An electrical cabinet rides on a moving beam in a dusty cutting shop. This part forms its roof, front wall and floor. Datum: the middle of the lower front edge.

Overall the cabinet is 890 mm wide, 680 high and 250 deep. Separate 2 mm plates close the left and right ends, and a door frame closes the back; its 5 mm come on top of the 250. The floor rests on two arms, 40 mm wide, centred 420 mm to each side, with M8 bolts 50 and 200 mm behind the front. An M4 earth screw enters one arm at 420 mm to the side, 125 mm back. On the front wall hangs a plate of electrical gear, about 25 kg, on four welded bosses, 390 mm to each side of the wall's middle and 280 mm above and below it.

No dust may enter from above or from the front. Annual need: 60.

Roof, front and floor come from one sheet folded twice into a U, so there is no seam between them. The end plates and door frame are welded on afterwards. They end flush with the sheet's outside, so their joints do face upward at the roof's two ends and back, and forward at the front's two ends. Those joints need an unbroken weld, since dust would enter between stitches. Laser and press brake suit 60 a year.

The sheet is 2 mm DC01, the same thickness as the end plates it is welded to, bent to an inner radius of 2 mm. It is 886 mm long, which with two end plates makes 890 mm. It weighs about 16 kg.

The gear's 25 kg hang near the wall's edges, 55 mm from the ends and 60 mm from the bends, so the thin middle of the wall carries little. The arms too lie close to the end plates, 25 mm in, and the load passes down those plates.

The floor has four 9 mm holes for the M8 bolts, which get large washers to spread their force, and one 4.5 mm hole for the earth screw. Roof and front have no holes.

The model, in CadQuery:

```python
"""Cabinet shell."""

import cadquery as cq

SIDES = (-1, 1)
CLEAR = {3: 3.4, 4: 4.5, 5: 5.5, 6: 6.6, 8: 9, 10: 11, 12: 13.5, 16: 18}
SHEET = 2
SHEET_R = 2
CABINET_W = 890
CABINET_H = 680
CABINET_D = 250
ARM_X = 420
ARM_BOLT_YS = (50, 200)
ARM_EARTH_Y = 125

width = CABINET_W - 2 * SHEET

inside = (
    cq.Workplane("XY")
    .box(width, CABINET_D - SHEET, CABINET_H - 2 * SHEET, centered=(True, False, False))
    .edges("|X and <Y")
    .fillet(SHEET_R)
    .translate((0, SHEET, SHEET))
)

result = (
    cq.Workplane("XY")
    .box(width, CABINET_D, CABINET_H, centered=(True, False, False))
    .edges("|X and <Y")
    .fillet(SHEET_R + SHEET)
    .cut(inside)
    .copyWorkplane(cq.Workplane("XY"))
    .pushPoints([(s * ARM_X, y) for s in SIDES for y in ARM_BOLT_YS])
    .circle(CLEAR[8] / 2)
    .cutBlind(SHEET)
    .copyWorkplane(cq.Workplane("XY"))
    .pushPoints([(ARM_X, ARM_EARTH_Y)])
    .circle(CLEAR[4] / 2)
    .cutBlind(SHEET)
)
```
